- Output member of a 4:1 planetary stage; it also carries the pinion of the next stage.
- Depths run from the motor's mounting face. Three planets end at 17 mm. Their pins have 8.03 mm shanks, 11 mm long, equally spaced on a 30 mm radius.
- The sun gear, 32.5 mm across, ends at 18 mm and its shaft at 21 mm.
- Bearings: 75 × 95 × 10 from 20 mm, 20 × 47 × 14 from 55 mm.
- Pinion: 28 mm bore, 21 mm wide, from 32 mm, with an 8 × 7 × 20 key.
- Grease for the planets arrives on the axis at the far end, 69 mm.
- Peak torque 130 Nm; peak pinion load 5 kN; 700 rpm.
- We need 300 a year.

One piece holds the pins and the pinion, so both run true to the same two bearings. It is turned from quenched and tempered 42CrMo4, milled for the key and ground on its seats.

The 75 mm journal is wide enough to take the pin holes inside it. They leave 3.2 mm of steel outside them at the grinding relief. A collar of 79 mm locates the bearing on one side and the pinion on the other.

A recess 35 mm across and 5 mm deep clears the sun and its shaft end. An 8 mm hole along the axis brings grease to the planets.

The pinion seat is 28.04 mm, pressed and keyed. Counting only the 24 mm core under the key seat, less the grease hole, 130 Nm gives about 50 MPa in torsion.

The part in OpenSCAD (millimetres):

```openscad
// Planet carrier.

$fn = 192;

PLANET_MODULE = 1.25;
SUN_TEETH = 24;
PLANET_TEETH = 24;
PLANETS = 3;
ORBIT = PLANET_MODULE * (SUN_TEETH + PLANET_TEETH) / 2;

BEARING_FIT = 0.01;  // k5 journals: the inner rings turn, and are pressed on
PRESS = 0.04;
END_PLAY = 0.2;  // of a shaft between its two seats' floors, and of the ring gear
EDGE = 0.5;
RELIEF_WIDTH = 2.5;  // grinding relief at shoulders
RELIEF_DEPTH = 0.3;
B6815 = [75, 95, 10];  // bore, outside diameter, width
B6204 = [20, 47, 14];
PINION_KEY = [8, 7, 20, 4];  // width, height, length, depth in the shaft
GREASE_WAY_D = 8;
IDLER_BEARINGS = [9, 55];
CARRIER_BEARINGS = [20, 55];
PLANETS_AT = 5;
PLANET_WIDTH = 12;
SIDE_PLAY = 0.3;
CARRIER_BOSS_TOP = CARRIER_BEARINGS[0] + B6815[2];
PIN_SHANK_D = 8;
SUN_ROOM_D = 35;
SUN_ROOM = 5;
GEAR_FLOOR = IDLER_BEARINGS[1] + B6204[2] + END_PLAY;
PINION_SEAT_D = 28;
PINION_AT = 32;
PINION_WIDTH = 21;

JOURNAL_75 = B6815[0] + BEARING_FIT;
JOURNAL_20 = B6204[0] + BEARING_FIT;
CARRIER_FACE = PLANETS_AT + PLANET_WIDTH + SIDE_PLAY;
CARRIER_END = CARRIER_BEARINGS[1] + B6204[2];

eps = 0.01;

// Half the section of the turned piece: [radius, station]
module section() {
    boss = JOURNAL_75 / 2;
    collar = (B6815[0] + 4) / 2;
    seat = (PINION_SEAT_D + PRESS) / 2;
    journal = JOURNAL_20 / 2;
    room = SUN_ROOM_D / 2;
    shoulder = CARRIER_BEARINGS[1];

    polygon([
        // large bearing's journal, with its relief
        [boss - EDGE, CARRIER_FACE],
        [boss, CARRIER_FACE + EDGE],
        [boss, CARRIER_BOSS_TOP - RELIEF_WIDTH],
        [boss - RELIEF_DEPTH, CARRIER_BOSS_TOP - RELIEF_WIDTH],
        [boss - RELIEF_DEPTH, CARRIER_BOSS_TOP],
        // collar
        [collar - EDGE, CARRIER_BOSS_TOP],
        [collar, CARRIER_BOSS_TOP + EDGE],
        [collar, PINION_AT - EDGE],
        [collar - EDGE, PINION_AT],
        // pinion seat, with its relief
        [seat - RELIEF_DEPTH, PINION_AT],
        [seat - RELIEF_DEPTH, PINION_AT + RELIEF_WIDTH],
        [seat, PINION_AT + RELIEF_WIDTH],
        [seat, shoulder - EDGE],
        [seat - EDGE, shoulder],
        // small bearing's journal, with its relief
        [journal - RELIEF_DEPTH, shoulder],
        [journal - RELIEF_DEPTH, shoulder + RELIEF_WIDTH],
        [journal, shoulder + RELIEF_WIDTH],
        [journal, CARRIER_END - EDGE],
        [journal - EDGE, CARRIER_END],
        [0, CARRIER_END],
        // room for the sun
        [0, CARRIER_FACE + SUN_ROOM],
        [room, CARRIER_FACE + SUN_ROOM],
        [room, CARRIER_FACE + EDGE],
        [room + EDGE, CARRIER_FACE]
    ]);
}

// Round-ended key seat along a shaft, open towards +x
module key_seat(d, key, middle) {
    translate([d / 2 - key[3], 0, middle])
        rotate([0, 90, 0])
            linear_extrude(height = key[1])
                hull()
                    for (side = [-1, 1])
                        translate([side * (key[2] - key[0]) / 2, 0])
                            circle(d = key[0]);
}

module bore(d, start, end) {
    translate([0, 0, start])
        cylinder(d = d, h = end - start);
}

difference() {
    rotate_extrude() section();

    key_seat(PINION_SEAT_D, PINION_KEY, PINION_AT + PINION_WIDTH / 2 + 1);

    // planet pins
    for (k = [0 : PLANETS - 1])
        rotate([0, 0, 60 + 360 * k / PLANETS])
            translate([ORBIT, 0, 0])
                bore(PIN_SHANK_D, CARRIER_FACE - eps, PINION_AT + eps);

    // grease way
    bore(GREASE_WAY_D, CARRIER_FACE, GEAR_FLOOR);
}
```
